Moving plate of a small optical stage: it travels ±1 mm in x and carries a fluorescence head and a vertical focus axis, about 1 kg in all. 1,000 a year.

Datum: x from the machine's middle, z from the bench; the plate's rear face rests on the carriages (mm).
- Two ball carriages behind, at (−12, 118) and (−12, 175): M3 threads, 3 deep, at ±5 in x and ±7.5 in z.
- In front, a 9 mm wide rail, 55 long, upright at (−26, 193), screws ±20. An arm on it passes 2 mm in front of the plate.
- Arm's stop in front: an M4 screw at (−2, 193), whose head limits the arm's travel.
- Optics block in front: 4 mm dowels at (6, 136) and (48, 136); M3 screws at x 6 and 48, z 114 and 158.
- Motor mount in front: M3 from behind at (−59, 143.5) and (−47, 143.5).
- Drive nut block behind: M3 at (14, 88) and (24, 88).
- A fixed 4 mm pin at (−55, 175) must limit the travel.
- Walls at x ±72; ceiling at z 224.

Two axes and the optics take their alignment from this plate, so I mill it from aluminium 6061, 8 mm thick. Every pocket and hole is cut from the front face, in one clamping, which keeps the rail, the dowels and the carriage holes true to each other.

The outline is 124 x 139 mm, from x −69 to 55. At the end of travel it is still 2 mm from the wall.

The focus rail lies in a groove 9.06 mm wide and 1 mm deep, open at the top, which sets it upright. Since the arm passes only 2 mm in front, the carriage screws' heads are sunk 4.5 mm. That leaves 3.5 mm under the heads, and an M3 x 6 screw reaches 2.5 mm into the 3 mm threads.

The fixed pin passes through a 6.4 mm hole. It stops the plate after 1.2 mm each way, just beyond the working travel.

The model, in build123d:

```python
"""Saddle, drawn lying flat: x is the brief's x, y is the brief's z, and the front face lies on z = 0 with the rear face at z = -8."""

import math
from build123d import *

WELL_X = 27
GUIDE_L = 55
GUIDE_SEAT = 1
GUIDE_SCREW = 20
CARRIAGE_HOLES = [(u, v) for u in (-5, 5) for v in (-7.5, 7.5)]
SCAN_GUIDES, FOCUS_GUIDE = [(-12, 118), (-12, 175)], (-26, 193)
SADDLE, SADDLE_Y, SADDLE_T = (-69, 55, 82, 221), 76, 8
SCAN_RANGE = 1
SCAN_STOP = (-55, 175)
FOCUS_STOP = (-2, 193)
MOUNT = 32
MOUNT_SCREW = 6
MOUNT_SCREW_Z = 5.5
FOCUS_MOTOR = (-53, SADDLE_Y - MOUNT / 2, 138)
NUT_BLOCK_SCREWS = [(14, 88), (24, 88)]
BLOCK_SCREWS = [(x, z) for x in (-21, 21) for z in (114, 158)]
BLOCK_DOWELS = [(-21, 136), (21, 136)]
LOW = (Align.CENTER, Align.CENTER, Align.MIN)
CUT = Mode.SUBTRACT
LEAD_IN = 0.3


def tan(degrees):
    return math.tan(math.radians(degrees))


def rect(x0, x1, y0, y1, radius=0, mode=Mode.ADD):
    with Locations(((x0 + x1) / 2, (y0 + y1) / 2)):
        if radius:
            RectangleRounded(abs(x1 - x0), abs(y1 - y0), radius, mode=mode)
        else:
            Rectangle(abs(x1 - x0), abs(y1 - y0), mode=mode)


def pegs(spots, d, start, end, draft=0, plane=Plane.XY, mode=Mode.ADD):
    """Round bosses or holes, d across at start, that narrow toward end."""
    tip = d / 2 - abs(end - start) * tan(draft)
    way = plane.z_dir * math.copysign(1, end - start)
    with Locations(*[Plane(plane.from_local_coords((*spot, start)), plane.x_dir, way).location for spot in spots]):
        if draft:
            Cone(d / 2, tip, abs(end - start), align=LOW, mode=mode)
        else:
            Cylinder(d / 2, abs(end - start), align=LOW, mode=mode)


def bores(spots, d, start, end, plane=Plane.XY):
    """Fitted holes with a lead-in at start."""
    pegs(spots, d, start, end, plane=plane, mode=CUT)
    pegs(spots, d + 2 * LEAD_IN, start, start + math.copysign(LEAD_IN, end - start), 45, plane, CUT)


DOWEL_PRESS = 3.98
SCAN_CARRIAGE_SCREWS = [(x + u, z + v) for x, z in SCAN_GUIDES for u, v in CARRIAGE_HOLES]
FOCUS_RAIL_SCREWS = [(FOCUS_GUIDE[0], FOCUS_GUIDE[1] + s * GUIDE_SCREW) for s in (-1, 1)]
FOCUS_MOUNT_SCREWS = [(FOCUS_MOTOR[0] + s * MOUNT_SCREW, FOCUS_MOTOR[2] + MOUNT_SCREW_Z) for s in (-1, 1)]


def on_saddle(spots):
    return [(WELL_X + x, z) for x, z in spots]


def counterbores(spots, d, head, sink, depth, start=0, plane=Plane.XY):
    pegs(spots, d, start, start - depth, plane=plane, mode=CUT)
    pegs(spots, head, start, start - sink, plane=plane, mode=CUT)


def guide_seat(spot, turn):
    with BuildSketch(mode=Mode.PRIVATE) as seat:
        with Locations(spot):
            RectangleRounded(GUIDE_L + 8, 9.06, 3.5, rotation=turn)
    extrude(seat.sketch, amount=-GUIDE_SEAT, mode=CUT)


with BuildPart() as saddle:
    with BuildSketch():
        rect(*SADDLE, 4)
    extrude(amount=-SADDLE_T)
    guide_seat((FOCUS_GUIDE[0], FOCUS_GUIDE[1] - 2), 90)
    guide_seat((FOCUS_GUIDE[0], FOCUS_GUIDE[1] + 20), 90)
    counterbores(SCAN_CARRIAGE_SCREWS, 3.4, 6, 4.5, SADDLE_T)
    counterbores(NUT_BLOCK_SCREWS, 3.4, 6, 3.5, SADDLE_T)
    pegs(FOCUS_RAIL_SCREWS + on_saddle(BLOCK_SCREWS), 3, 0, -SADDLE_T, mode=CUT)
    pegs(FOCUS_MOUNT_SCREWS, 3.4, 0, -SADDLE_T, mode=CUT)
    pegs([FOCUS_STOP], 4, 0, -SADDLE_T, mode=CUT)
    bores(on_saddle(BLOCK_DOWELS), DOWEL_PRESS, 0, -SADDLE_T)
    pegs([SCAN_STOP], 4 + 2 * SCAN_RANGE + 0.4, 0, -SADDLE_T, mode=CUT)

result = saddle.part
```
